- Holds one end of a voltage transformer's fuse and connects it. An electrician presses the fuse in from above and pulls it out again, with the bay dead.
- Fuse: porcelain, 220 g, 195 long, with metal caps 25 in diameter and 25 long. Two clips hold it, 170 apart, on level seats.
- Seat: a flat metal terminal with an M8 thread or hole. The bolt's head is 13 across flats and 5.3 high, and stays under the fuse.
- Current: 0.5 A at 12 kV. The contact must stay good for years without care.
- There's free air above and beside it.
- Three fuses a lineup, so 1800 clips a year.

At half an ampere the copper section hardly matters; steady pressure does. So the clip is a spring, bent from 0.8 mm phosphor bronze, which conducts and keeps its force. Silver plating keeps the contact clean. For 1800 a year the blanks are laser-cut, then folded round blocks in a simple hand tool; a multi-slide works from strip, and its tools pay only at far larger numbers.

Each jaw is bent outward to a V, so the cap touches two faces on each side, four in all. Free, those faces lie 11.9 from the fuse's axis and the cap's radius is 12.5, so each is pushed back by 0.6, and a jaw presses with about 17 N. Above the cap's middle the jaws close in to about 18, which keeps the fuse from lifting out. Their lips flare to about 25 to lead it in.

The folds need that much push. A bend that is 1° out, which is usual, moves the jaw by 0.4 at the fuse's height, and still leaves 7 N. With the point of each V 1 further out, the push would be only 0.2 and give about 6 N a jaw, so some clips would hold the cap loosely.

The clip is 20 wide on a 25 mm cap. It holds the fuse's axis 22 above the seat, which leaves 3.4 between bolt head and fuse.

But the jaws' feet stand only 17.2 apart inside, and a common socket for 13 across flats is about 18 outside, so it jams between them or bends them open. The bolt's designer is therefore asked for a low-head socket screw M8, DIN 7984, of the same length, at each clip in place of the hexagon bolt. Its head, 13 in diameter and 5 high, fits on the flat between the clip's folds, which is 14 wide. Its key goes in from above, and 3.7 stays free under the fuse.

The part in FreeCAD (millimetres):

```python
"""Fuse clip."""

from math import sin, tan
import FreeCAD as App
import Part
from FreeCAD import Vector

FUSE_RISE = 22
CLIP_THICK = 0.8


def outline(*corners):
    """A polygon; a corner (u, v, radius) is rounded."""
    points, path = [Vector(c[0], c[1], 0) for c in corners], []
    for k, corner in enumerate(corners):
        here = points[k]
        if len(corner) == 2:
            path.append((here, None, here))
            continue
        a, b = (points[k - 1] - here).normalize(), (points[(k + 1) % len(points)] - here).normalize()
        half = a.getAngle(b) / 2
        run = corner[2] / tan(half)
        path.append((here + a * run, here + (a + b).normalize() * (corner[2] / sin(half) - corner[2]), here + b * run))
    edges = []
    for k, (start, middle, end) in enumerate(path):
        if (start - path[k - 1][2]).Length > 1e-6:
            edges.append(Part.LineSegment(path[k - 1][2], start).toShape())
        if middle is not None:
            edges.append(Part.Arc(start, middle, end).toShape())
    return Part.Face(Part.Wire(edges))


def strip(thick, *line, radius=None):
    """The section of a sheet folded along its middle line; the inside radius is one thickness if none is given."""
    points, radius = [Vector(u, v, 0) for u, v in line], radius or thick
    ways = [(b - a).normalize() for a, b in zip(points, points[1:])]
    sides = {1: [], -1: []}
    for k, point in enumerate(points):
        a, b = ways[max(k - 1, 0)], ways[min(k, len(ways) - 1)]
        turn, mitre = a.cross(b).z, Vector(-(a + b).y, (a + b).x, 0) * (1 / (1 + a.dot(b)))
        for side, corners in sides.items():
            p = point + mitre * (side * thick / 2)
            corners.append((p.x, p.y) if abs(turn) < 1e-6 else (p.x, p.y, radius if turn * side > 0 else radius + thick))
    return outline(*sides[-1], *sides[1][::-1])


# the V's point lies far enough in to press on the cap even with a bend 1 degree out
jaw = [(9, CLIP_THICK / 2), (9, FUSE_RISE - 10), (13.5, FUSE_RISE), (9, FUSE_RISE + 10), (13, FUSE_RISE + 16)]
section = strip(CLIP_THICK, *[(-u, v) for u, v in jaw[::-1]], *jaw, radius=2 * CLIP_THICK)
# u, v of the section are y, z of the clip
section.Placement = App.Placement(Vector(-10, 0, 0), App.Rotation(Vector(1, 1, 1), 120))
clip = section.extrude(Vector(20, 0, 0))
clip = clip.cut(Part.makeCylinder(8.5 / 2, CLIP_THICK))

result = clip
Part.show(result)
```
